Between a surgical robot's turning drum and its sterile instrument cassette sits this barrier plate, snapped on and pulled off by hand; 80 a year. Heights are from the drum's face, forward.
- Drum: a 58 mm nose, with a groove 1 mm deep from −4 to −8 mm.
- Five drive discs on a 17 mm radius: 8 mm shafts, with 12 mm flanges from 7.5 to 8.7 mm. A glued base, 55.9 mm across, shuts them in from below up to 7.3 mm. It stands on the drum's face, where a 3 mm dowel, 23 mm from the axis, turns it with the drum.
- A fixed drape collar surrounds the plate: bore 66 mm, top at 4.5 mm, with a lip from 82.2 to 86 mm across that rises to 8.1 mm. The plate turns in it without touching.
- Cassette: sits at 12.5 mm. A 4.3 mm hole and a 4.3 x 5.3 mm slot place it; they lie 29 mm from the axis, 90° to either side of the first disc. Two 10 mm wide latches, 55° and 235° counterclockwise from that disc as seen from the front, have barbs from 7.2 to 10 mm, reaching 38.5 mm radius.
- Roll torque peaks at 1.9 N m.
- Feed: drawing a tool back pulls cassette and plate away from the drum with up to 60 N, and 150 N at the peak.

The plate is an 86 mm disc whose top lies at 12 mm, just under the cassette. Its neck and brim keep 0.5 mm from the collar all round, so the gap is a labyrinth and not a straight way in.

Three ribs centre it on the nose with 0.15 mm of play. Between them, three tongues catch the groove by 0.5 mm. Each is rooted near the plate's top, in a pocket, which gives about 14.5 mm to bend: 1.5 x 2.3 x 0.5 / 14.5² = 0.8% strain. Their catching flanks slope at 45°, so a pull frees them, at an estimated 60 N. Alone they are too little: the feed's peak is 90 N more, and the plate could come off with a tool in the patient. So a screw in the plate's middle locks it to the drum. It is turned by hand, by a ring that folds into its head; once it is out of its thread, the plate pulls off. Flanks that lean back would hold too, but they need keys to spread the tongues, and only 1.2 mm is free for these beside the base.

The screw's head, 16 mm across and 3 mm high, lies flush in a 17 mm recess, 3.2 mm deep, and covers its 8.4 mm hole. Its 8 mm shoulder, 11 mm long, stands on the drum and leaves the plate 0.2 mm of play, so the screw can't squeeze it. The cassette sits 0.5 mm above the head: it doesn't latch over a screw that isn't home, and under it the M6 thread can't back out by more than half a turn. At the feed's peak the tongues may slip, but the screw holds. The two latches then pull with 75 N each, 38 mm from the axis, and bend the plate's weakest section (800 mm⁴, without the base) with 75 x 38 x 3.5 / 800 = 12 MPa, about a quarter of what PA12 bears. At the latches its edge lifts by about 1 mm, away from the collar.

The screw is a new piece, of stainless steel, with 5 mm of thread; a retaining ring 10 mm across, under the base, keeps it in the plate. The drum's designer is asked for a counterbore in the middle of the drum's face, 12 mm across and 2 mm deep, with an M6 steel thread insert behind it, and the base's designer for an 8.4 mm hole in its middle.

The discs float in 12.6 mm rooms behind 8.4 mm holes. The latches hook under 2 mm ledges in pockets with a closed floor. Two 4 mm pins, 58 mm apart, are part of the plate and take 1,900 / 58 = 33 N each.

PA12 printed from powder bends without cracking and makes these undercuts without a tool.

The model, in CadQuery:

```python
"""Adapter. Three tongues of its skirt snap into the drum's groove, and a screw in its middle locks it there. With the screw undone, it pulls off by hand with 60 N."""

import math
import cadquery as cq

SIDES = (-1, 1)


def polar(radius, angle):
    return radius * math.cos(math.radians(angle)), radius * math.sin(math.radians(angle))


def bow(radius, start, end, width, z0, z1):
    """A round-ended rib or groove along an arc."""
    inner, outer, middle = radius - width / 2, radius + width / 2, (start + end) / 2

    def tip(angle, way):
        (x, y), (dx, dy) = polar(radius, angle), polar(width / 2, angle + way * 90)
        return x + dx, y + dy

    return (
        cq.Workplane("XY", origin=(0, 0, z0))
        .moveTo(*polar(outer, start))
        .threePointArc(polar(outer, middle), polar(outer, end))
        .threePointArc(tip(end, 1), polar(inner, end))
        .threePointArc(polar(inner, middle), polar(inner, start))
        .threePointArc(tip(start, -1), polar(outer, start))
        .close()
        .extrude(z1 - z0)
    )


adapter_x = -98
drum_x = (-86, 20)
drum_nose, drum_groove = 29, (-4, -8)
wire_count = 5
wire_r = 17
adapter_top = drum_x[0] - adapter_x
cassette_pins = [(s * 29, 0) for s in SIDES]
adapter_r = 43
adapter_neck = (40.6, 5, 8.6)
disc_room = (7.3, 10.5)
latch_w = 10
latch_z = 10
latch_turns = (55, 235)
lock_recess, lock_depth, lock_hole = 17, 3.2, 8.4  # for the screw that locks the plate to the drum

neck, under, brim = adapter_neck
bore, edge, thick, root = drum_nose + 0.15, drum_groove[0], 2.3, adapter_top - 2

gaps = (
    cq.Workplane("XY", origin=(0, 0, edge - 3))
    .polyline([polar(80 if k % 4 in (1, 2) else 20, 120 * (k // 4) + (12, 12, 108, 108)[k % 4]) for k in range(12)])
    .close()
    .extrude(root - edge + 3)
)
tongues = (
    cq.Workplane("XZ")
    .polyline([(bore, root), (bore, edge + 0.13), (drum_nose - 0.5, edge - 0.52), (drum_nose - 0.5, edge - 1), (bore, edge - 3), (bore + thick, edge - 3), (bore + thick, root)])
    .close()
    .revolve(360, (0, 0), (0, 1))
    .cut(gaps)
)

piece = (
    cq.Workplane("XZ")
    .moveTo(0, disc_room[0])
    .lineTo(28, disc_room[0])
    .lineTo(28, under)
    .lineTo(neck, under)
    .lineTo(neck, brim)
    .lineTo(adapter_r, brim)
    .lineTo(adapter_r, adapter_top - 3)
    .tangentArcPoint((adapter_r - 3, adapter_top), relative=False)
    .lineTo(0, adapter_top)
    .close()
    .revolve(360, (0, 0), (0, 1))
)
for k in range(3):  # ribs centre it, and each tongue stands in a pocket
    piece = piece.union(bow(bore + 1, 120 * k + 21, 120 * k + 99, 2, edge, 5))
    piece = piece.cut(bow(bore + 0.75, 120 * k - 13, 120 * k + 13, 5.4, 5, root))
piece = piece.union(tongues)

latch = (
    cq.Workplane("YZ")
    .polyline([(33.8, 6.3), (38.9, 6.3), (38.9, latch_z), (37.8, latch_z), (37.8, adapter_top), (33.8, adapter_top)])
    .close()
    .extrude(latch_w / 2 + 0.3, both=True)
)
for turn in latch_turns:
    piece = piece.cut(latch.rotate((0, 0, 0), (0, 0, 1), turn))

pins = cq.Workplane("XY", origin=(0, 0, adapter_top)).pushPoints(cassette_pins).circle(2).extrude(4)
wire_rooms = (
    cq.Workplane("XY", origin=(0, 0, disc_room[0]))
    .polarArray(wire_r, 90, 360, wire_count)
    .circle(12.6 / 2)
    .extrude(disc_room[1] - disc_room[0])
)
wire_holes = cq.Workplane("XY").polarArray(wire_r, 90, 360, wire_count).circle(8.4 / 2).extrude(adapter_top)
recess = cq.Workplane("XY", origin=(0, 0, adapter_top - lock_depth)).circle(lock_recess / 2).extrude(lock_depth)
screw_hole = cq.Workplane("XY").circle(lock_hole / 2).extrude(adapter_top)

result = (
    piece.union(pins)
    .cut(wire_rooms)
    .cut(wire_holes)
    .cut(recess)  # the lock screw's head lies flush in it
    .cut(screw_hole)
)
```
